We need the gripping part of an air cylinder's rod brake. It stands fixed round a 3 mm brass rod, and a ring piston squeezes it shut with about 52 N whenever there is no air, possibly for weeks.

Stations run rearward from the cylinder's nose.
- Head: a seat of 8 mm diameter, from 24.3 to 27.3, which holds the collet's rear end.
- Rod seal: a graphite ring 5 mm outside and 3 mm long, bonded in at the same place.
- Lining: polyurethane tube, 4 mm outside and 4 mm long, starting at the tip, station 12; its bore is 3.15 mm.
- Piston: its 7.3 mm bore slides along the collet from about 13 rearward and must be sealed with a 1 mm cord. Its short cone of 8 degrees a side meets the tip at 5.8 mm diameter.

Non-magnetic, no grease. Four a year.

The jaws stay bent as long as the air is off, so the material must bear a lasting stress. I choose polycarbonate, turned and then slit twice with a saw.

The two crossed slits, 0.5 mm wide, make four jaws. They run 7.5 mm from the tip and stop at station 19.5, ahead of the O-ring groove at 20.3, so the air side stays closed. The tapered jaws hold the lining in a 4.05 mm bore. Behind them a neck 3.5 mm long is turned down to 5.6 mm over a 3.3 mm bore; this 1.15 mm wall is where the jaws bend. I estimate 10 to 12 MPa at the roots, to be tested over time.

The 7.2 mm stem runs in the piston's bore, and its groove squeezes the cord by 12%. The 7.9 mm foot leaves room for cement in the 8 mm seat and holds the rod seal.

The part in CadQuery (millimetres):

```python
"""Brake collet."""

import math
import cadquery as cq

LEAD_IN = 0.3
PLAY = 0.05
CHAMBER_END = 24.3
SEAT_END = 27.3
COLLET_AT, COLLET_TIP_D, COLLET_ANGLE, COLLET_CONE_END, COLLET_STEM_D, COLLET_STEM_BORE = 12, 5.8, 8, 16, 7.2, 7.3
COLLET_NECK_D, COLLET_NECK_L = 5.6, 3.5  # where the jaws bend
COLLET_FOOT_D = 7.9
COLLET_BORE = 3.3
COLLET_SLIT = 0.5
COLLET_SLIT_L = COLLET_CONE_END + COLLET_NECK_L - COLLET_AT
LINING_D = 4
LINING_L = 4
GLAND_W = 1.4
GLAND_DEPTH = 0.88
INNER_RING_AT = 21
INNER_GLAND_D = COLLET_STEM_BORE - 2 * GLAND_DEPTH
SEAL_D, SEAL_L = 5, 3


def turned(outside, inside):
    """The turned solid between two outlines of (diameter, z) that both rise in z."""
    outline = outside + inside[::-1]
    return (
        cq.Workplane("XZ")
        .polyline([(d / 2, z) for d, z in outline])
        .close()
        .revolve(360, (0, 0), (0, 1))
    )


def cone_d(station):
    return COLLET_TIP_D + 2 * (station - COLLET_AT) * math.tan(math.radians(COLLET_ANGLE))


COLLET_OUTSIDE = [(COLLET_TIP_D, COLLET_AT), (cone_d(COLLET_CONE_END), COLLET_CONE_END), (COLLET_STEM_D, COLLET_CONE_END), (COLLET_STEM_D, CHAMBER_END),
                  (COLLET_FOOT_D, CHAMBER_END), (COLLET_FOOT_D, SEAT_END - LEAD_IN), (COLLET_FOOT_D - 2 * LEAD_IN, SEAT_END)]
COLLET_INSIDE = [(LINING_D + PLAY, COLLET_AT), (LINING_D + PLAY, COLLET_AT + LINING_L), (COLLET_BORE, COLLET_AT + LINING_L),
                 (COLLET_BORE, SEAT_END - SEAL_L), (SEAL_D, SEAT_END - SEAL_L), (SEAL_D, SEAT_END)]


def groove(inner, outer, z, width):
    """The ring of a turned groove from z upward."""
    return cq.Workplane("XY", origin=(0, 0, z)).circle(outer / 2).circle(inner / 2).extrude(width)


slits = cq.Workplane("XY", origin=(0, 0, COLLET_AT))

collet = (
    turned(COLLET_OUTSIDE, COLLET_INSIDE)
    .cut(groove(COLLET_NECK_D, COLLET_STEM_BORE, COLLET_CONE_END, COLLET_NECK_L))
    .cut(groove(INNER_GLAND_D, COLLET_STEM_BORE, INNER_RING_AT - GLAND_W / 2, GLAND_W))
    .cut(slits.box(COLLET_FOOT_D, COLLET_SLIT, COLLET_SLIT_L, centered=(True, True, False)))
    .cut(slits.box(COLLET_SLIT, COLLET_FOOT_D, COLLET_SLIT_L, centered=(True, True, False)))
)

result = collet
```
